- Visible front of a living-room receiver; 20,000 a year.
- Datum: front face, mid-width, shelf. Positions are (across, up) in mm.
- Spans 490 wide, from 5 to 119 up.
- Control plate 11 behind: 2.9 mm tapping screws, 5 mm into the panel, at (±215, 112). Chassis underside 10 up: 2.9 mm tapping screws from below, 27 behind, at 0 and ±180.
- End trims: M3 screws 6 behind, 11 and 113 up.
- 6 mm shafts: power (−204.5, 81), tuning (204.5, 81), volume (−58, 34), selectors (159.5 and 204.5, 34), levels (−92.5 and −23.5, 23.5 and 44.5).
- 8 mm tone sleeves (−204.5 and −159.5, 34); 9 mm sockets (−122, 23.5 and 44.5).
- Eight 5.5 mm levers from 6.5 across, pitch 17.8; pivots 15 behind, 35 up; swing 25° down.
- Window spigot 356 × 46.6, centred 81 up.
- Settings show every 30°: power five, from 30° left of upright to 90° right; volume, tones and levels eleven, centred on upright. Knobs: 27, 27, 23, 12.

Nearly every fixing runs along the full width, so I put them into one 6063 extrusion: a 3 mm face, a rib reaching back 11 mm to the control plate, and a lip that passes under the chassis. The end screws go into ports in the section. A 1.2 mm slot opens both ports, so the die needs no core for a closed hole.

The bar is sawn to 490 mm, milled and anodised. Shafts of 6 mm get 8 mm holes, and sleeves and sockets get 10.5 mm. A lever drops 15 × tan 25° = 7 mm at the face, so its slot is 17 mm tall, and 8.5 mm wide for 1.5 mm each side of the cap. These edges have a 0.3 mm chamfer. The window opening is 357 × 47 mm, which leaves the frame 0.5 mm at each end to grow when warm. The settings are dimples 1.2 mm across and 0.3 mm deep, outside each knob's rim, so there is no print to wear off.

The part in CadQuery (millimetres):

```python
"""Front panel."""

import cadquery as cq

WIDTH, PANEL_H, PANEL_D, PANEL_Z = 500, 114, 22, 5
PANEL_T, FLANGE_T, TRIM_T = 3, 2.5, 5
PANEL_L, PANEL_TOP = WIDTH - 2 * TRIM_T, PANEL_Z + PANEL_H
PORT_IN, PORT_D, LIP_Y = 6, 2.5, 34  # screw ports, and the lip under the chassis
PORTS = [(PORT_IN, PANEL_Z + PORT_IN), (PORT_IN, PANEL_TOP - PORT_IN)]
TOP_SCREWS, TOP_SCREW_DEEP = [(x, PANEL_TOP - PORT_IN - 1) for x in (-215, 215)], 5.5
LIP_SCREWS = [(x, 27) for x in (-180, 0, 180)]
DIAL_Z, ROW_Z, OUTER_X, INNER_X, PAIR = 81, 34, 204.5, 159.5, 21
POWER, TUNING = (-OUTER_X, DIAL_Z), (OUTER_X, DIAL_Z)
TONES = [(-OUTER_X, ROW_Z), (-INNER_X, ROW_Z)]
SELECTORS = [(INNER_X, ROW_Z), (OUTER_X, ROW_Z)]
VOLUME, LEVEL_DX, PHONES_X = (-58, ROW_Z), 34.5, -122
LEVELS = [(VOLUME[0] + sx * LEVEL_DX, ROW_Z + sz * PAIR / 2) for sx in (-1, 1) for sz in (1, -1)]
PHONES = [(PHONES_X, ROW_Z + sz * PAIR / 2) for sz in (1, -1)]
LEVER_NAMES = ["muting", "loudness", "low cut", "high cut", "FM muting", "AFC", "cartridge", "tape monitor"]
LEVER_X, LEVER_PITCH, LEVER_Z, LEVER_SLOT = 6.5, 17.8, 31.5, (8.5, 17)
LEVERS = [(LEVER_X + k * LEVER_PITCH, LEVER_Z) for k in range(len(LEVER_NAMES))]
SHAFT_HOLE, WIDE_HOLE = 8, 10.5
PANEL_EDGE = 0.3  # chamfer on the face, round the holes and slots
MARK_D, MARK_DEEP, MARK_STEP = 1.2, 0.3, 30
MARKS = [*[(at, 16, -60, 11) for at in TONES], (VOLUME, 17.5, -60, 11), *[(at, 8, -60, 11) for at in LEVELS], (POWER, 19, 0, 5)]
WINDOW = (360, 50)
FRAME_W = 3
OPENING, OPENING_R = (WINDOW[0] - FRAME_W, WINDOW[1] - FRAME_W), 1.5
FLOOR_Z = 10
SUB_Y = 11
PILOT = 2.3
CLEAR = 3.4


def panel_profile():
    """The extrusion, with its screw ports."""
    (port_y, low), (_, high) = PORTS
    outline = [
        (0, PANEL_Z),
        (PANEL_D, PANEL_Z),
        (PANEL_D, PANEL_Z + FLANGE_T),
        (LIP_Y, PANEL_Z + FLANGE_T),
        (LIP_Y, FLOOR_Z),
        (PANEL_D - FLANGE_T, FLOOR_Z),
        (PANEL_D - FLANGE_T, PANEL_Z + FLANGE_T),
        (port_y + 3, PANEL_Z + FLANGE_T),
        (port_y + 3, low + 3),
        (PANEL_T, low + 3),
        (PANEL_T, high - 4),
        (SUB_Y, high - 4),  # bears on the control plate
        (SUB_Y, PANEL_TOP - FLANGE_T),
        (PANEL_D, PANEL_TOP - FLANGE_T),
        (PANEL_D, PANEL_TOP),
        (0, PANEL_TOP),
    ]
    body = (
        cq.Workplane("YZ")
        .polyline(outline)
        .close()
        .extrude(PANEL_L / 2, both=True)
        .edges("|X")
        .edges("<Y")
        .fillet(0.5)
    )
    ports = cq.Workplane("YZ").pushPoints(PORTS).circle(PORT_D / 2).extrude(PANEL_L / 2, both=True)
    slit = (  # opens both ports
        cq.Workplane("YZ")
        .center(port_y, (low + high) / 2)
        .rect(1.2, high - low)
        .extrude(PANEL_L / 2, both=True)
    )
    return body.cut(ports).cut(slit)


controls = (
    cq.Workplane("XZ")
    .pushPoints([POWER, TUNING, VOLUME, *SELECTORS, *LEVELS])
    .circle(SHAFT_HOLE / 2)
    .pushPoints([*TONES, *PHONES])
    .circle(WIDE_HOLE / 2)
    .pushPoints(LEVERS)
    .slot2D(LEVER_SLOT[1], LEVER_SLOT[0], 90)
    .extrude(-PANEL_T)
)
inside_face = cq.selectors.BoxSelector(
    (-PANEL_L / 2 + 1, -1, PANEL_Z + 1), (PANEL_L / 2 - 1, 1, PANEL_TOP - 1)
)
panel = panel_profile().cut(controls).faces("<Y").edges(inside_face).chamfer(PANEL_EDGE)

opening = (
    cq.Workplane("XZ")
    .center(0, DIAL_Z)
    .rect(*OPENING)
    .extrude(-PANEL_T)
    .edges("|Y")
    .fillet(OPENING_R)
)
panel = panel.cut(opening)

for at, radius, first, marks in MARKS:
    panel = panel.cut(
        cq.Workplane("XZ")
        .center(*at)
        .polarArray(radius, first, MARK_STEP, marks, fill=False)
        .circle(MARK_D / 2)
        .extrude(-MARK_DEEP)
    )

top_screws = (
    cq.Workplane("XZ", origin=(0, SUB_Y, 0))
    .pushPoints(TOP_SCREWS)
    .circle(PILOT / 2)
    .extrude(TOP_SCREW_DEEP)
)
lip_screws = (
    cq.Workplane("XY", origin=(0, 0, FLOOR_Z))
    .pushPoints(LIP_SCREWS)
    .circle(CLEAR / 2)
    .extrude(-FLANGE_T)
)
panel = panel.cut(top_screws).cut(lip_screws)

for side in (-1, 1):  # M3 in the ends of the ports
    panel = panel.cut(
        cq.Workplane("YZ", origin=(side * PANEL_L / 2, 0, 0))
        .pushPoints(PORTS)
        .circle(1.5)
        .extrude(-side * 10)
    )

result = panel
```
